- Carries the slung load of a transport drone between two frame rails, and houses its power board.
- Datum: centre between the rails, on the plane of their undersides; x across, y along the rails, z up.
- Rails: 25.4 mm wide, centred at x ±191, with M5 threads at y -32, 0 and 32.
- Load lug underneath: four M5 threads at x ±19, y ±19; flange 50 mm square.
- Board: 220 x 86 mm, underside at z 8, M3 screws at x -104, 0 and 104, y ±35.
- A cover with 96.4 mm between its sides comes down over the part. Its M3 screws enter from both sides at x ±115, z 38.4.
- Thick leads leave at both ends and need 40 mm of free space before each rail.
- Foam seals round the leads shut both ends of the housing, from x ±122 to ±130; water inside must drain between them.
- Load: 400 N at rest, 720 N at greatest lift.
- Rain; water must find a way out.
- 300 a year.

A flat strip 96 mm wide and 3.42 mm thick would see about 177 MPa beside the lug at rest, and over 300 MPa at greatest lift. So the sheet is folded into a channel 96 mm wide and 52 mm high. The sides make it stiff and also enclose the board, with 1.6 mm to spare on each side.

The channel is 264 mm long, which leaves 46 mm to each rail for the leads. Only its floor runs on under the rails, as tabs 80 mm wide. These are the weakest place: 200 N a side gives about 85 MPa, or 153 MPa at greatest lift, against a yield near 190. R8 reliefs lead into them, because a sharp corner there would start a crack.

5052-H32 bends at an inside radius of one thickness without cracking. The holes for rails, lug and drains are cut in the flat blank. Threads for board and cover are cut straight into the sheet, and two 4 mm drains sit near the ends.

The model, in build123d:

```python
"""Load beam. Here z = 0 is its own underside, 3.42 mm below the brief's datum."""

from build123d import *

ARM_Z = 510
CLEAR = {3: 3.4, 4: 4.5, 5: 5.5, 6: 6.6, 8: 8.4}
RAIL_X = 191
RAIL_W = 25.4
RAIL_H = 63.5
RAIL_OUT = RAIL_X + RAIL_W / 2
RAIL_UNDER = ARM_Z - RAIL_H / 2
BAY_Y = 16
BEAM_W, BEAM_H, BEAM_T, BEAM_HALF, BEAM_SCREWS = 96, 52, 3.42, 132, (-2 * BAY_Y, 0, 2 * BAY_Y)
BEAM_Z = RAIL_UNDER - BEAM_T
LID_T = 1.9
LID_SCREW = (115, 14)
LID_TOP = BEAM_Z + BEAM_H + 2 * LID_T
END_SEAL_X = 122
BOARD_HOLES = [(x, y) for x in (-104, 0, 104) for y in (-35, 35)]
LUG_SCREW = 19
UP = (0, 0, 1)
BOTH = (1, -1)
UNDER = (Align.CENTER, Align.CENTER, Align.MAX)


def at(point, out=UP):
    """A hole's mouth or a screw's seat; z points out of the work."""
    return Location(Plane(tuple(point), z_dir=tuple(out)))


def drill(mouths, d, depth):
    with Locations(*mouths):
        Cylinder(d / 2, depth, align=UNDER, mode=Mode.SUBTRACT)


def panel(u, v, r=0, mode=Mode.ADD):
    with Locations((sum(u) / 2, sum(v) / 2)):
        size = abs(u[1] - u[0]), abs(v[1] - v[0])
        RectangleRounded(*size, r, mode=mode) if r else Rectangle(*size, mode=mode)


def channel(width, height, t, half):
    """A bent U along x with its underside on z = 0; the inner radius is one thickness."""
    with BuildSketch(Plane.YZ) as section:
        panel((-width / 2, width / 2), (0, 2 * height), 2 * t)
        panel((t - width / 2, width / 2 - t), (t, 2 * height), t, Mode.SUBTRACT)
        panel((-width, width), (height, 3 * height), mode=Mode.SUBTRACT)
    extrude(section.sketch, half, both=True)


BEAM_HOLES = [(s * RAIL_X, y, CLEAR[5]) for s in BOTH for y in BEAM_SCREWS] + [(a * LUG_SCREW, b * LUG_SCREW, CLEAR[5]) for a in BOTH for b in BOTH]
BEAM_TAB, BEAM_DRAINS = 40, [(s * (END_SEAL_X - 5), 0, 4) for s in BOTH]
BEAM_RELIEF = 8  # radius at the roots of the tabs, which carry the payload in bending


def lid_screws(y, z):
    return [at((a * LID_SCREW[0], b * y, z), (0, b, 0)) for a in BOTH for b in BOTH]


BEAM_SIDE_TAPS = lid_screws(BEAM_W / 2, LID_TOP - BEAM_Z - LID_SCREW[1])


def beam_web():
    """The beam's floor runs on under both rails."""
    with BuildSketch() as web:
        RectangleRounded(2 * RAIL_OUT, 2 * BEAM_TAB, 4)
        with GridLocations(2 * (BEAM_HALF + BEAM_RELIEF), 2 * BEAM_TAB, 2, 2):
            Circle(BEAM_RELIEF, mode=Mode.SUBTRACT)
    return web.sketch


with BuildPart() as beam:
    channel(BEAM_W, BEAM_H, BEAM_T, BEAM_HALF)
    extrude(beam_web(), BEAM_T)
    for x, y, d in BEAM_HOLES + BEAM_DRAINS + [(x, y, 3) for x, y in BOARD_HOLES]:
        drill([at((x, y, BEAM_T))], d, BEAM_T)
    drill(BEAM_SIDE_TAPS, 3, BEAM_T)

result = beam.part
```
